The base of a robot arm turns on an upright joint. This part sits on that joint's output and holds the two upright cheeks of the shoulder. Two are built a year.

Heights are from the output's face, x lies along the cheeks.

- Output: 20 H7 bore, eight M4 threads on a 31.5 mm circle from 22.5°, and a 3 mm dowel, 2.5 mm proud, on that circle at 0°.
- The fixed housing ends 1 mm below the face.
- Cheeks: inner faces 36 mm apart. Each has holes for M5 at x = ±40.5, 14 and 30 mm up, and for 4 mm dowels at x = ±40.5, 22 mm up. Their feet start 6 mm up.
- The arm's hub turns between the cheeks and comes down to 62 mm.
- A cable leaves the output's 11 mm bore and goes out through one cheek, 35 mm up.
- Both shoulder drives at their peak tilt it with 78 N m.

I need a stiff foot and two places to screw the cheeks to, with the middle left open for eight screw heads and a cable. That makes a disc, 112 mm across and 5.8 mm thick, with two blocks on it, milled from one piece of 6061 so that the arm's load crosses no joint between them.

Each block is 19 mm wide and exactly 36 mm deep, so its two faces space the cheeks. The blocks end 38 mm up, 24 mm below the hub, and stand 62 mm apart. The M5 threads are 12 mm deep, cross-drilled in a jig; the dowels are pressed in 6 mm and take the shear.

The disc's top lies 0.2 mm below the cheeks' feet, because the dowels already set the cheeks' height to about 0.02 mm. If it were level with the feet, a disc a few hundredths too thick would keep a cheek off its dowels.

Below the disc a 3 mm pilot centres it in the 20 mm bore. A 14 mm hole passes the cable.

The tilting moment puts 78 / (8 × 0.01575 / 2) = 1.2 kN on the worst M4 screw, which its tightening exceeds.

The part in FreeCAD (millimetres):

```python
"""Turret."""

import math
import FreeCAD as App
import Part
from FreeCAD import Vector

PITCH = {2: 0.4, 2.5: 0.45, 3: 0.5, 4: 0.7, 5: 0.8, 6: 1, 8: 1.25}
CLEAR = {2: 2.4, 2.5: 2.7, 3: 3.4, 4: 4.5, 5: 5.5, 6: 6.6, 8: 8.4}
UP, DOWN = Vector(0, 0, 1), Vector(0, 0, -1)


def drilled(place, way, d, depth, through=True):
    return Part.makeCylinder(d / 2, depth + 0.05 + 0.05 * through, place - way * 0.05, way)


def tapped(place, way, m, depth):
    core = Part.makeCylinder(m / 2 - PITCH[m] / 2, depth + 2 * PITCH[m], place, way)
    return drilled(place, way, m, depth, through=False).fuse(core)


def spaced(count, first=0):
    return [first + 360 * k / count for k in range(count)]


def circle_of(r, angles, z=0):
    return [Vector(r * math.cos(math.radians(a)), r * math.sin(math.radians(a)), z) for a in angles]


SLIP = 0.015
DOWEL = 4
CLOCK_PIN = 3
DOWEL_PLAY = 0.03
OUT_BOLT_R = 15.75
OUT_PILOT_R = 10
EIGHTHS = spaced(8, 22.5)
OUT_PIN = Vector(OUT_BOLT_R, 0, 0)
PIN_PROUD = 2.5

TURRET_R, TURRET_T, TURRET_H, TURRET_IN, CHEEK_W = 56, 5.8, 38, 31, 50
CHEEK_Y, CHEEK_FOOT = 18, 6  # the disc stays 0.2 below the cheeks' feet, so that the dowels alone set their height
CHEEK_BOLTS, CHEEK_DOWELS = [[(x, z) for x in (-40.5, 40.5) for z in rows] for rows in ((8, 24), (16,))]  # z above the cheeks' feet

TURRET_HOLES = [drilled(p, DOWN, CLEAR[4], TURRET_T) for p in circle_of(OUT_BOLT_R, EIGHTHS, TURRET_T)]
TURRET_HOLES.append(drilled(Vector(0, 0, TURRET_T), DOWN, 14, TURRET_T + 3))
for side in (1, -1):
    inward = Vector(0, -side, 0)
    for x, z in CHEEK_BOLTS:
        TURRET_HOLES.append(tapped(Vector(x, side * CHEEK_Y, CHEEK_FOOT + z), inward, 5, 12))
    for x, z in CHEEK_DOWELS:
        TURRET_HOLES.append(drilled(Vector(x, side * CHEEK_Y, CHEEK_FOOT + z), inward, DOWEL, 7, through=False))
TURRET_HOLES.append(drilled(OUT_PIN, UP, CLOCK_PIN + DOWEL_PLAY, PIN_PROUD + 0.3, through=False))

pilot = Part.makeCylinder(OUT_PILOT_R - SLIP, 3, Vector(0, 0, -3))
pilot = pilot.makeChamfer(0.4, [e for e in pilot.Edges if e.BoundBox.ZMax < -2.9])
disc = Part.makeCylinder(TURRET_R, TURRET_T)

cheeks = []
for x in (-CHEEK_W, TURRET_IN):
    cheek = Part.makeBox(CHEEK_W - TURRET_IN, 2 * CHEEK_Y, TURRET_H - TURRET_T, Vector(x, -CHEEK_Y, TURRET_T))
    cheeks.append(cheek.makeFillet(2, [e for e in cheek.Edges if e.BoundBox.ZLength > 1]))

turret = disc.multiFuse([pilot] + cheeks).removeSplitter()
turret = turret.cut(TURRET_HOLES).removeSplitter()

result = turret
Part.show(result)
```
